Pupils can touch the outside of this printer, so the mains end of its 230 V supply needs a cover. The supply lies on a steel plate.

Datum: z = 0 on the plate; x = 0 at the supply's terminal end, positive outward; y = 0 on its centreline. Live, neutral and earth poles are at y = -38, -28.5 and -19, from x = -18 to 0. Their plastic strip shuts them in sideways, with an end wall at y = -44 and ribs between the poles. Behind them, at x = -18, the supply's case rises to z = 50. A loose flap, one piece over these three and the six 24 V poles, lies on the strip and has its top at z = 27.2. The supply's side is at y = -49. The 24 V pole at y = -9.5 stays accessible.

The 6.8 mm cord comes through a standard strain relief bushing (hole 12 with flats 10.8, wall 2.4, 9.6 deep from the wall's outer face) and must withstand a 100 N pull. A 2.4 mm earth wire leaves for a stud at x = -29.5, y = -57. M4 studs stand at x = 11, y = -56 and -6. The material must be self-extinguishing. 2,000 a year.

ABS of grade V0 insulates and puts itself out, and moulding makes box, roof and flange in one shot. The box runs out to x = 23.5, which leaves 13.7 mm between the supply and the bushing's tail for the cores to spread.

The roof reaches back over the three poles. Its underside at z = 27.6 lies 0.4 above the flap, so the flap cannot open over them while the guard is on. The far side stops at y = -13, just short of the 24 V pole's screw. But the flap is one piece over all nine poles; left whole, it would be held down over that screw too. So the supply's designer is asked to have the flap cut through at y = -13 before the guard is fitted. At the flap's height draft has brought the guard's side in to y = -13.3, so the 24 V part lifts clear of it by 0.3. The guard doesn't hold that part down, but only 24 V lies under it.

The bushing's hole is in the end wall, in line with neutral, and a slide forms it. That wall and the sides are 2.4 thick, as the bushing asks. A flange takes the cord's pull to both studs. A low opening beside the supply lets the earth wire out.

Walls have 0.7° of draft. Window edges lean 3°, where steel shuts on steel. Corners are R1.3 inside and R3.7 outside, which keeps the wall even.

The part in build123d (millimetres):

```python
"""Mains guard. Shuts L, N and PE in against the supply plate and anchors the cord; its roof holds down the mains part of the terminals' flap, which must first be cut through at y = -13. Here x = 0 is the supply's middle, so the brief's x = 0 lies at x = 99.5; y and z are the brief's."""

import math
from build123d import *

M4_CLEAR = 4.5
DRAFT, SHUT_OFF = 0.7, 3  # on mouldings, and on the edges of their windows
INSIDE_R = 1.3  # where a moulding's walls meet
SUPPLY_L = 199
SUPPLY_W = 98
SUPPLY_STEP = 18
SUPPLY_POLES = {name: 9.5 * (k - 4) for k, name in enumerate(["L", "N", "PE", "-1", "+1", "-2", "+2", "-3", "+3"])}
GUARD, GUARD_H, GUARD_WALL = (SUPPLY_L / 2 + 23.5, -SUPPLY_W / 2, -13), 30, 2.4  # over the mains poles: its end and its sides
GUARD_STUDS = [(SUPPLY_L / 2 + 11, y) for y in (GUARD[1] - 7, GUARD[2] + 7)]
GRIP_HOLE = 12
GRIP_FLATS = 10.8
GRIP_Z = 14.5
LOW = (Align.CENTER, Align.CENTER, Align.MIN)
Z = Vector(0, 0, 1)


def rod(start, way, d, length, mode=Mode.ADD):
    with Locations(Plane(start, z_dir=way)):
        Cylinder(d / 2, length, align=LOW, mode=mode)


def bore(start, way, d, length):
    rod(start, way, d, length, Mode.SUBTRACT)


def outline(points, radii=0):
    """A polygon with rounded corners: one radius for all, or one for each."""
    radii = radii if isinstance(radii, (list, tuple)) else [radii] * len(points)
    with BuildSketch() as sketch:
        with BuildLine():
            Polyline(*points, close=True)
        make_face()
        for point, r in zip(points, radii):
            if r:
                fillet(sketch.vertices().sort_by_distance((*point, 0))[0], r)
    face = sketch.sketch.face()
    return face if face.normal_at().Z > 0 else -face


def pad(x0, x1, y0, y1, radii=0):
    return outline([(x0, y0), (x1, y0), (x1, y1), (x0, y1)], radii)


def lean(depth, draft=DRAFT):
    """How far a drafted face leans in over a depth."""
    return depth * math.tan(math.radians(draft))


def dome(x0, x1, y0, y1, z0, z1, r=INSIDE_R, draft=DRAFT):
    """A block of these sizes at its top, z1, that widens down to z0; all its edges but the lowest are rounded."""
    t = lean(z1 - z0, draft)
    with BuildPart() as block:
        extrude(Plane.XY.offset(z0) * pad(x0 - t, x1 + t, y0 - t, y1 + t), z1 - z0, taper=draft)
        fillet([e for e in block.edges() if e.center().Z > z0 + r], r)
    return block.part


def guard_hollow():
    """What the supply and the mains wires take of the guard, with the way out for the earth wire."""
    (end, y0, y1), case, deep = GUARD, SUPPLY_L / 2, GUARD_H - GUARD_WALL
    wall = GUARD_WALL + lean(deep)
    with BuildPart() as hollow:
        add(dome(case - SUPPLY_STEP - 5, case + 0.6, y0 - 5, y1 + 5, 0, deep, draft=SHUT_OFF))
        add(dome(case - 5, end - wall, y0 + wall, y1 - wall, 0, deep))
        add(dome(case - 5, case + 3.8, y0 - 3, y0 + 5, 0, 9, draft=SHUT_OFF))
    return hollow.part


(end, y0, y1), lip, t = GUARD, SUPPLY_L / 2 - SUPPLY_STEP + 0.3, lean(GUARD_H)
with BuildPart() as guard:
    add(dome(lip - 10, end - t, y0 + t, y1 - t, 0, GUARD_H, INSIDE_R + GUARD_WALL))
    split(bisect_by=Plane.YZ.offset(lip))
    (x, near), (_, far) = GUARD_STUDS
    extrude(pad(x - 5.5, x + 8, near - 5.5, far + 5.5, 3), GUARD_WALL, taper=DRAFT)
    fillet(guard.edges().filter_by(Axis.X).filter_by_position(Axis.Z, GUARD_WALL - 0.1, GUARD_WALL + 0.1).filter_by_position(Axis.Y, y0, y1), INSIDE_R)
    add(guard_hollow(), mode=Mode.SUBTRACT)
    for at in GUARD_STUDS:
        bore((*at, 0), Z, M4_CLEAR, GUARD_WALL)
    with BuildSketch(Plane.YZ.offset(end)):
        with Locations((SUPPLY_POLES["N"], GRIP_Z)):
            Circle(GRIP_HOLE / 2)
            Rectangle(GRIP_FLATS, GRIP_HOLE, mode=Mode.INTERSECT)
    extrude(amount=-2 * GUARD_WALL, mode=Mode.SUBTRACT)

result = guard.part
```
